This pipe takes hot helium from a compressor capsule to the finned cooler on the deck above. Datum: the cabinet's centre at floor level; x right, y rearward, z up, in mm.
- Capsule outlet: socket 12.1 in diameter facing rearward at x 135, z 345; floor at y 198, mouth at y 208.
- Cooler inlet: plain tube end, 10 outside, facing rearward at x −180.4, z 726, ending at y 240. Overlap 8.
- Deck: z 477 to 480, open from x −275 to −101 behind y 258.
- A rubber-lined clip holds the pipe upright at x −108, y 285.7, z 493.
- A thermostat saddle, 35 long, sits on a level run along x at x 20, y 285.7, z 345.
- Rear cover: inner face at y 298.5.
- The capsule jolts 1 mm any way at each start.
- Up to 100 °C, 20 bar; test 35 bar.
- 300 a year.

The jolt at every start decides the material. At worst, the 148 mm of riser between the outlet's height and the clip takes the whole 1 mm sideways with both ends held: 6 × 206,000 × 6 × 1 / 148² = 338 MPa. That is an upper bound, since the other legs give too, and P355 yields at 355 MPa when cold. Soft copper would see 197 MPa on the same reckoning, several times its yield.

The tube is 12 × 0.9 mm. Its 10.2 mm bore slips straight over the cooler's 10 mm tube, so that end needs no fitting.

From the capsule the pipe runs rearward, then 243 mm to the left along the rear wall, up through the deck's opening, left again and forward on to the cooler. The long level run gives the saddle its straight seat and adds spring. All four bends have a radius of 24 mm, two diameters, so one bending tool makes them. Paint protects the steel, except where it is brazed.

The model, in build123d:

```python
"""Hot gas pipe."""

import math
from build123d import *

DEPTH = 600
SKIN, PLATE = 1.5, 3  # sheet thickness of the panels; of base and deck
BASE_Z, DECK_Z = 73, 480  # upper faces
FRONT_Y = -DEPTH / 2
POST_Y = DEPTH / 2 - 2 * SKIN
PEEP_Y = (105, 200)
PEEP_Z = 150
MIDDLE_X = -45
ROW_PITCH = 89
TOP_ROW = 430
THIRD_ROW = 282
SUPPLY_X, HIGH_GAUGE_X, LOW_GAUGE_X, RETURN_X = (MIDDLE_X + k * ROW_PITCH for k in (-2, -1, 1, 2))
SIZE_8 = dict(thread=25.4, pitch=1.27, out=26.5, nose=21, bore=10, hexagon=28.6, nut=30.2, back=25, tube=12, chamber=19, lift=7, keeper=(42, 56))  # self-sealing coupling size 8, 1-20 UNEF
SIZE_4 = dict(thread=15.88, pitch=1.411, out=19.5, nose=13, bore=4, hexagon=19, nut=19, back=22, tube=6, chamber=10, lift=4, keeper=(32, 46))  # size 4, 5/8-18 UNF
FACE_SLEEVE_LONG = 13
GAUGE_DEEP = 28
CAPSULE_X, CAPSULE_Y = 135, PEEP_Y[0]
SHELL_D = 170
SEAT_D = 160
DISCHARGE_Z = 345
SUMP_Z = 138
SUMP_TUBE_R = 35
SUMP_TUBE_DROP = 20  # the cooler's intake ends 18 over the shaft's pickup, which keeps 0.4 litres for the bearings
BOSS_LONG = 18
BASE_CIRCLE = 3
WRAP_START = 150
WRAP_TURN = 60
INJECTION_ANGLE = 480
INLET_R = 48.5
INLET_ANGLE = 135
STUB_TOP = 575
FILL_ANGLE, FILL_D = 45, 8
VESSEL_D = 114.3
VESSEL_LONG = 260
VESSEL_FOOT = 10
HEAD_T = 22
VESSEL_Z = BASE_Z + VESSEL_FOOT
HEAD_Z = VESSEL_Z + VESSEL_LONG
HEAD_TOP = HEAD_Z + HEAD_T
PORT_R = 38
SEPARATOR, SURGE, ADSORBER = (-210, 140), (MIDDLE_X, 140), (SUPPLY_X, -135)
SOCKET = 10
SEPARATOR_PORTS = {"bypass": (0, 12), "unloader": (45, 6), "gauge": (180, 6), "outlet": (270, 12)}  # angle, spigot
SURGE_PORTS = {"unloader": (135, 6), "bypass": (180, 8), "drain": (225, 12), "gauge": (270, 6), "return": (315, 12)}
DRAIN_ANGLE = 315
HEAD_STUB_H = 15
DIP_TOP = HEAD_TOP + HEAD_STUB_H
ADSORBER_INLET_Z = 100
VALVE_RUN_Z, VALVE_LONG = 400, 64
SUPPLY_RUN_Z = DECK_Z - PLATE - (SUMP_Z - BASE_Z)  # it hangs on a pillar like those under the oil pipes
BYPASS_FLATS = 28
BYPASS_PORT_Z = 26
BYPASS_SOCKET = 5
STRAINER = (-50, 245)
STRAINER_Z = 185
STRAINER_LONG = 130
ORIFICE_LONG = 34
OIL_CHECK_Z = STRAINER_Z + STRAINER_LONG + ORIFICE_LONG - 2 * SOCKET
OIL_CHECK_LONG = 70
GAS_CHECK_LONG = 126
TUBE_WALL = {3: 0.8, 6: 0.8, 8: 0.8, 10: 0.8, 12: 0.9, 16: 1.2}  # copper; bends have a radius of two diameters
STEEL_PIPES = {"Hot gas pipe": 0.9, "Hot oil pipe": 0.9, "Oil fill pipe": 2}  # their walls; they bear the capsule's kick at the start, or a spanner
TUBE_PITCH = 32
TUBES = 16
ROWS = 4
GAS_PASSES = [(0, 7, 0)]  # row, first and last tube; in air of 30 C the gas leaves at 34 C
OIL_PASSES = [  # three circuits against the air, with a turbulator in each tube; the oil leaves 13 to 18 K over the air, and loses 2.3 bar
    [(3, 0, 5), (2, 5, 0), (1, 0, 5)],
    [(3, 6, 7), (2, 7, 6), (1, 6, 7), (0, 8, 15), (1, 15, 10)],
    [(3, 8, 15), (2, 15, 8), (1, 8, 9)],
]
ROW_STEP = TUBE_PITCH * math.cos(math.radians(30))
FAN_Z, COIL_X = 750, -222
GAS_ROW_X, COIL_H = COIL_X + (ROWS - 1) * ROW_STEP / 2, TUBES * TUBE_PITCH
COIL_Z = FAN_Z - COIL_H / 2
TUBE_END_Y, TUBE_LAP = 240, 8
HEADER_Y = 280
HEADER_END = 22
HEADER_COLLAR = 5
RISER_X, SUCTION_TOP, SUCTION_LOOP_Y, INJECTION_TOP, LOOP_RISE = -108, 560, 230, 540, 75  # the loops follow the capsule to its stops at under 50 MPa
CLIP_T = 0.8  # thickness of the band
CLIP_LINER = 1.5  # thickness of the rubber under the band


def polar(r, angle, about=(0, 0)):
    return about[0] + r * math.cos(math.radians(angle)), about[1] + r * math.sin(math.radians(angle))


def involute(angle, aside=0.0):
    """A point of the scroll's middle line, or so far outside it."""
    turn, string = math.radians(angle + WRAP_TURN), BASE_CIRCLE * math.radians(angle) + aside
    return BASE_CIRCLE * math.cos(turn) + string * math.sin(turn), BASE_CIRCLE * math.sin(turn) - string * math.cos(turn)


def coil_tube(row, k):
    """x and z of a cooler tube, counted from below; row 0 meets the air first."""
    return GAS_ROW_X - row * ROW_STEP, COIL_Z + TUBE_PITCH * (0.25 + 0.5 * (row % 2) + k)


def circuit(passes):
    """Row and number of each tube, in the direction of flow."""
    return [(row, k) for row, start, end in passes for k in (range(start, end + 1) if end > start else range(start, end - 1, -1))]


def clip_rise(d):
    """From the face that a clip is screwed to, to its pipe's axis."""
    return d / 2 + CLIP_LINER + CLIP_T


CAPSULE = (CAPSULE_X, CAPSULE_Y)
INLET, INJECTION = polar(INLET_R, INLET_ANGLE), involute(INJECTION_ANGLE)
INLET_AT, INJECTION_AT, OUTLET_AT = ((CAPSULE_X + x, CAPSULE_Y + y) for x, y in (INLET, INJECTION, involute(WRAP_START)))
PIPE_Y = POST_Y - PLATE - clip_rise(12)  # the plane of the cooler's gas pipes
HIGH = {name: polar(PORT_R, angle, SEPARATOR) for name, (angle, _) in SEPARATOR_PORTS.items()} | {"drain": polar(PORT_R, DRAIN_ANGLE, SEPARATOR)}
LOW = {name: polar(PORT_R, angle, SURGE) for name, (angle, _) in SURGE_PORTS.items()}
VALVE_X = (SEPARATOR[0] + SURGE[0]) / 2
ELBOW_X = VALVE_X - VALVE_LONG / 2 + SOCKET
IN_HEAD, HEAD_MID, STUB_NECK = HEAD_TOP - SOCKET, HEAD_Z + HEAD_T / 2, HEAD_STUB_H - SOCKET
IN_STUB, ON_STUB = HEAD_TOP + STUB_NECK, HEAD_TOP + HEAD_STUB_H
PANEL_BACK = FRONT_Y + SKIN
IN_SLEEVE = FACE_SLEEVE_LONG - SOCKET  # a pipe ends so far behind its coupling
IN_COUPLING = PANEL_BACK + SIZE_8["back"] + IN_SLEEVE
IN_GAUGE = FRONT_Y + GAUGE_DEEP + 18
IN_BOSS = CAPSULE_Y + SHELL_D / 2 + BOSS_LONG - SOCKET
ON_TUBE = TUBE_END_Y - TUBE_LAP
UNION_X, UNION_Y, UNION_LONG = HIGH_GAUGE_X, ADSORBER[1] + 39, 61  # the adsorber's inlet coupling
FILL_END = (CAPSULE_X + 130, PEEP_Y[1], PEEP_Z)
GAS_CIRCUIT, OIL_CIRCUITS = circuit(GAS_PASSES), [circuit(passes) for passes in OIL_PASSES]
HEADERS = {"Inlet header": [tubes[0] for tubes in OIL_CIRCUITS], "Outlet header": sorted(tubes[-1] for tubes in OIL_CIRCUITS)}  # their tubes, from below
(_, GAS_IN_Z), (_, GAS_OUT_Z) = coil_tube(*GAS_CIRCUIT[0]), coil_tube(*GAS_CIRCUIT[-1])
(OIL_IN_X, OIL_IN_Z), (OIL_OUT_X, OIL_OUT_Z) = (coil_tube(*tubes[0]) for tubes in HEADERS.values())
IN_HEADER = HEADER_END + HEADER_COLLAR - SOCKET  # a pipe ends so far under the lower nipple
PIPES = {  # outside diameter and the corners of the middle line, in the direction of flow
    "Return pipe": (12, [(RETURN_X, IN_COUPLING + GAS_CHECK_LONG - SOCKET, TOP_ROW), (RETURN_X, -60, TOP_ROW), (LOW["return"][0], -60, TOP_ROW), (*LOW["return"], TOP_ROW), (*LOW["return"], IN_STUB)]),
    "Suction pipe": (16, [(*SURGE, DIP_TOP - SOCKET), (*SURGE, SUCTION_TOP), (SURGE[0], SUCTION_LOOP_Y, SUCTION_TOP), (INLET_AT[0], SUCTION_LOOP_Y, SUCTION_TOP + LOOP_RISE), (*INLET_AT, SUCTION_TOP + LOOP_RISE), (*INLET_AT, STUB_TOP - SOCKET)]),
    "Hot gas pipe": (12, [(CAPSULE_X, IN_BOSS, DISCHARGE_Z), (CAPSULE_X, PIPE_Y, DISCHARGE_Z), (RISER_X, PIPE_Y, DISCHARGE_Z), (RISER_X, PIPE_Y, GAS_IN_Z), (GAS_ROW_X, PIPE_Y, GAS_IN_Z), (GAS_ROW_X, ON_TUBE, GAS_IN_Z)]),
    "Cool gas pipe": (12, [(GAS_ROW_X, ON_TUBE, GAS_OUT_Z), (GAS_ROW_X, PIPE_Y, GAS_OUT_Z), (SEPARATOR[0], TUBE_END_Y, HEAD_MID), (*polar(VESSEL_D / 2 + STUB_NECK, 90, SEPARATOR), HEAD_MID)]),
    "Transfer pipe": (12, [(*HIGH["outlet"], IN_STUB), (*HIGH["outlet"], SUPPLY_RUN_Z), (UNION_X, 60, SUPPLY_RUN_Z), (UNION_X, -220, SUPPLY_RUN_Z), (UNION_X, -220, ADSORBER_INLET_Z), (UNION_X, UNION_Y - UNION_LONG - IN_SLEEVE, ADSORBER_INLET_Z)]),
    "Adsorber inlet pipe": (12, [(UNION_X, UNION_Y + SIZE_8["back"] + IN_SLEEVE, ADSORBER_INLET_Z), (UNION_X, -8, ADSORBER_INLET_Z), (SUPPLY_X, -8, ADSORBER_INLET_Z), (SUPPLY_X, ADSORBER[1] + VESSEL_D / 2 + BOSS_LONG - SOCKET, ADSORBER_INLET_Z)]),
    "Supply pipe": (12, [(*ADSORBER, IN_HEAD), (*ADSORBER, TOP_ROW), (SUPPLY_X, IN_COUPLING, TOP_ROW)]),
    "Hot oil pipe": (12, [(CAPSULE_X, IN_BOSS, SUMP_Z), (CAPSULE_X, HEADER_Y, SUMP_Z), (OIL_IN_X, HEADER_Y, SUMP_Z), (OIL_IN_X, HEADER_Y, OIL_IN_Z - IN_HEADER)]),
    "Cool oil pipe": (12, [(OIL_OUT_X, HEADER_Y, OIL_OUT_Z - IN_HEADER), (OIL_OUT_X, HEADER_Y, HEAD_Z), (OIL_OUT_X, STRAINER[1], SUMP_Z), (*STRAINER, SUMP_Z), (*STRAINER, STRAINER_Z + SOCKET)]),
    "Injection pipe": (8, [(*STRAINER, OIL_CHECK_Z + OIL_CHECK_LONG - SOCKET), (*STRAINER, INJECTION_TOP), (INJECTION_AT[0], STRAINER[1], INJECTION_TOP + LOOP_RISE), (*INJECTION_AT, INJECTION_TOP + LOOP_RISE), (*INJECTION_AT, STUB_TOP - SOCKET)]),
    "Bypass pipe": (8, [(*polar(BYPASS_FLATS / 2 - BYPASS_SOCKET, 0, HIGH["bypass"]), ON_STUB + BYPASS_PORT_Z), (*LOW["bypass"], ON_STUB + BYPASS_PORT_Z), (*LOW["bypass"], IN_STUB)]),
    "Drain pipe": (6, [(*HIGH["drain"], VESSEL_Z + 3), (*HIGH["drain"], ON_STUB + BYPASS_PORT_Z), (*polar(BYPASS_FLATS / 2 - BYPASS_SOCKET, 180, LOW["drain"]), ON_STUB + BYPASS_PORT_Z)]),
    "Valve elbow": (6, [(*HIGH["unloader"], IN_STUB), (*HIGH["unloader"], VALVE_RUN_Z), (ELBOW_X, HIGH["unloader"][1], VALVE_RUN_Z)]),
    "Charge pipe": (6, [(MIDDLE_X, PANEL_BACK + SIZE_4["back"] + IN_SLEEVE, THIRD_ROW), (MIDDLE_X, 20, THIRD_ROW), (MIDDLE_X, 20, HEAD_MID), (MIDDLE_X, SURGE[1] - VESSEL_D / 2 - STUB_NECK, HEAD_MID)]),
    "High gauge line": (3, [(*HIGH["gauge"], IN_STUB), (*HIGH["gauge"], TOP_ROW), (HIGH["gauge"][0], 50, TOP_ROW), (HIGH_GAUGE_X, 50, TOP_ROW), (HIGH_GAUGE_X, IN_GAUGE, TOP_ROW)]),
    "Low gauge line": (3, [(*LOW["gauge"], IN_STUB), (*LOW["gauge"], TOP_ROW), (MIDDLE_X, -130, TOP_ROW), (LOW_GAUGE_X, -130, TOP_ROW), (LOW_GAUGE_X, IN_GAUGE, TOP_ROW)]),
    "Oil fill pipe": (FILL_D, [FILL_END, (CAPSULE_X + (PEEP_Y[1] - CAPSULE_Y) / math.tan(math.radians(FILL_ANGLE)), PEEP_Y[1], PEEP_Z), (*polar(SEAT_D / 2 + 0.3, FILL_ANGLE, CAPSULE), PEEP_Z)]),
    "Sump tube": (10, [(CAPSULE_X, CAPSULE_Y + SUMP_TUBE_R, SUMP_Z - SUMP_TUBE_DROP), (CAPSULE_X, CAPSULE_Y + SUMP_TUBE_R + SUMP_TUBE_DROP, SUMP_Z), (CAPSULE_X, IN_BOSS - 4, SUMP_Z)]),
}


def bent_tube(d, corners, radius, wall=None):
    """Tube along straights and bends, with its origin at the first end."""
    points = [Vector(p) - Vector(corners[0]) for p in corners]
    with BuildPart() as tube:
        with BuildLine() as path:
            last = points[0]
            for before, corner, after in zip(points, points[1:], points[2:]):
                come, go = (corner - before).normalized(), (after - corner).normalized()
                back = radius * math.tan(math.radians(come.get_angle(go)) / 2)
                if (corner - come * back - last).length > 0.001:
                    Line(last, corner - come * back)
                last = corner + go * back
                TangentArc(corner - come * back, last, tangent=come)
            Line(last, points[-1])
        with BuildSketch(Plane(points[0], z_dir=points[1])):
            Circle(d / 2)
            Circle(d / 2 - (wall or TUBE_WALL[d]), mode=Mode.SUBTRACT)
        sweep(path=path.wire())
    return tube.part


def bend_radius(d):
    return max(2 * d, 10)


name = "Hot gas pipe"

d, corners = PIPES[name]

result = bent_tube(d, corners, bend_radius(d), STEEL_PIPES.get(name))
```
